On a robot joint, a loose plastic ring covers the gap where the coupling screws are tightened. Something must fill the 5 mm between that ring and the end of the joint's barrel, to keep the ring from sliding back and dirt from getting in. It sits on a metal seat of Ø112.7; the ring beside it is Ø116.4 outside. Before the screws are tightened it has to wait on the barrel, up to Ø118, and a fitter then slides it into place by hand. It should stay put by itself, with no fastener, and come off again for repairs. Nothing rubs on it in use. Yearly need: 3,000.

It must pass over Ø118 and then hold on Ø112.7, which calls for a closed rubber ring. The free bore is Ø111.7. On its seat it is stretched by 1 mm, just under 1%, and that tension holds it; waiting on the barrel it is stretched by less than 6%, which NBR takes easily.

The width is 5 mm, the full space, so the plastic ring has nowhere to slide. The free outside is Ø116.4, the same as the ring's, which makes the band 2.35 mm thick: enough to stand as a wall behind the ring. The outer edges have 0.2 mm chamfers.

A plain rectangular section like this is compression moulded in a simple two-part mould. Moulding it as a ring avoids the glued seam of a cut strip, which would be the weak spot each time the band is stretched.

The model, in build123d:

```python
"""Large joint band."""

import math
from build123d import *

TUBE_PLAY = 0.04
BAND_STRETCH = 1
SHORT_M4 = 14  # one length for the socket screws of the large rear plates, the large splines and the upper arm
GEAR_SINK = 1
O_RING_GAP = 1.2
SPLINE_PILOT = 1.5
SEAL_WIDTH = 4
LEDGE = 1.5
BUSH_GRIP = 2.5
STOP_NECK = (5, 17.3)
STAR_LEVEL = 15
STAR_THICK = 1.5
STAR_GAP = 0.7
CLUTCH_PLATE = 1
LINING = 0.8
LINING_LEVELS = (STAR_LEVEL - LINING, STAR_LEVEL + STAR_THICK)
PLATE_LEVELS = (LINING_LEVELS[0] - CLUTCH_PLATE, LINING_LEVELS[1] + LINING)
SPACER, BOARD = 25, 1.6
READER = (5, 6, 2)
READER_GAP = 0.6
OUTPUT_DISC = 1.4
OUTPUT_HUB = 3
TUBE_STEP = 0.4


class Module:
    """The sizes of one joint module. Its frame: z along the barrel toward the cap, x along the branch."""

    def __init__(m, **sizes):
        vars(m).update(sizes)
        m.gear_face = GEAR_SINK - m.end
        m.gear_seat = m.gear_face + m.gear_length
        m.spline_face = m.gear_face - m.spline_length
        m.flange_face = -m.mate - m.recess
        m.flange_height = m.spline_face + SPLINE_PILOT - m.flange_face
        m.carrier_height = m.gear_face + m.mate - m.spanner_gap
        m.web_top = m.gear_seat + O_RING_GAP + m.wall
        m.front_bearing = m.gear_seat + 1
        m.ledge = m.front_bearing + m.bearing[2]
        m.snap_level = m.front_bearing - m.snap_ring[1]
        m.seal_floor = m.snap_level - LEDGE
        m.hub_end = m.seal_floor - SEAL_WIDTH - 0.5
        m.wave_face = m.spline_face + 2.5
        m.wave_floor = m.wave_face + m.wave_screw[0] + 0.5
        m.shaft_front = m.wave_floor + m.wave_screw[1] / 2
        m.rear_bearing = m.plate_seat - m.plate_pilot + 0.5
        m.deck = m.plate_seat + m.plate_thick
        m.board_level = m.deck + SPACER
        m.shaft_rear = m.board_level - READER[2] - READER_GAP
        m.output_disc = m.board_level + BOARD + READER[2] + READER_GAP
        m.clip_level = m.deck + PLATE_LEVELS[1] + CLUTCH_PLATE
        m.clip_top = m.clip_level + m.clip[1]
        m.tube_d = m.tube[0] - TUBE_PLAY
        m.tube_seat = m.tube[0] - TUBE_STEP
        m.tube_rear = m.output_disc + OUTPUT_DISC + OUTPUT_HUB + BUSH_GRIP + 0.2
        m.star_tip = m.solenoid_at - STOP_NECK[0] / 2 - STAR_GAP
        m.motor_row = m.motor_plug_at[1] + m.motor_plug[0] / 2 - 2.5
        m.gear_angles = [(k + 0.5) * 360 / m.gear_screws for k in range(m.gear_screws)]
        m.plate_angles = [side * (180 / m.gear_screws + quarter) % 360 for side in (1, -1) for quarter in (0, 90)]


LARGE = Module(
    name="Large", radius=59, branch=58, blend=3, end=60, mate=71.5, face=69, rim=47, top=82,
    crease=(-27, -56, 0.75), band=5, band_radius=58.2,
    cap_wall=3, cap_roof=3.6, cap_edge=9, cap_circle=96, cap_angles=[45, 135, 225, 315], cap_well=11, cap_floor=78, standoff=45,
    locating_screw=(3, 10),
    wall=3.5, rib=2.8, boss=7.2, screw=4, recess=7, flange_d=110, coupling_circle=98, coupling_screw=14, keyhole=8.6,
    spanner_gap=5.2, carrier_d=112.7, carrier_sink=5.2, output_seal=92,
    ratio=120, gear_d=110, gear_length=22, gear_circle=102, gear_screws=12, gear_screw=30, o_ring=92,  # size 25 hat gear
    spline_d=85, spline_length=10, spline_pilot=67, spline_circle=77, spline_screws=12, spline_screw=SHORT_M4,
    wave_d=61, wave_circle=19.5, wave_screw=(3, 12),
    bearing=(25, 37, 7), snap_ring=(38.2, 1.5, 2.3), shaft_seal=40, shaft_bore=14, shoulder_d=28.5, magnet_seat=32, shaft_end=24, flats=21.5,
    bearing_spring=(31.6, 36.4, 0.7),  # its preload beats the wave generator's thrust
    stator_d=85, stator_bore=53, stack=30, stack_level=-20, winding=7,
    plate_seat=22, plate_pilot=3, plate_thick=8, plate_d=109, plate_circle=96, plate_screw=SHORT_M4, lead_hole=(36, 9.5),
    clutch_d=35, shim=(25, 35), clutch_spring=(24.5, 32, 0.45), star_arm=(8, 2.2), clip=(22.9, 1.2, 3, 4.4),  # DIN 471: groove, thickness, back, lugs
    tube=(12, 10), tube_bearing=(12, 18, 4), hub_d=36, hub_boss=17, hub_circle=26,
    solenoid_at=30, motor_disc=44, output_disc_d=32, board_d=106, spacer_circle=94, spacer_angles=[30, 150, 210, 330],
    way=51, power_wire=2.6, motor_wire=2.2, slack_loop=16, brake_plug_at=(-10, 45),
    terminal=(15, 20.3, 20), terminal_at=[(34, 0, 0), (-35, -9, 110), (-24, 6, 180)],  # x, y and the way that the mouths look
    can_at=[(45, -15.7, 55), (-45, 7, 60)], motor_plug=(21, 18.3, 8.2), motor_plug_at=(0, -33.5, -90), motor_pins=(5.5, 2.8),  # MR60: pitch and hole
)


def chamfered(corners):
    """The outline through corners (r, z); a third number chamfers that corner."""
    outline = []
    for k, (r, z, *size) in enumerate(corners):
        for other in (corners[k - 1], corners[(k + 1) % len(corners)]) if size else ():
            share = size[0] / math.dist((r, z), other[:2])
            outline.append((r + (other[0] - r) * share, z + (other[1] - z) * share))
        outline += [] if size else [(r, z)]
    return outline


def section(corners):
    """Half the section of a round piece."""
    with BuildSketch(Plane.XZ) as sketch:
        with BuildLine():
            Polyline(*chamfered(corners), close=True)
        make_face()
    return sketch.sketch


def band_profile(bore, outside, width):
    return [(bore / 2, 0), (outside / 2, 0, 0.2), (outside / 2, width, 0.2), (bore / 2, width)]


def joint_band_profile(m):
    return band_profile(m.carrier_d - BAND_STRETCH, 2 * m.band_radius, m.band)


corners = joint_band_profile(LARGE)

with BuildPart() as part:
    revolve(section(corners), Axis.Z)

result = part.part
```
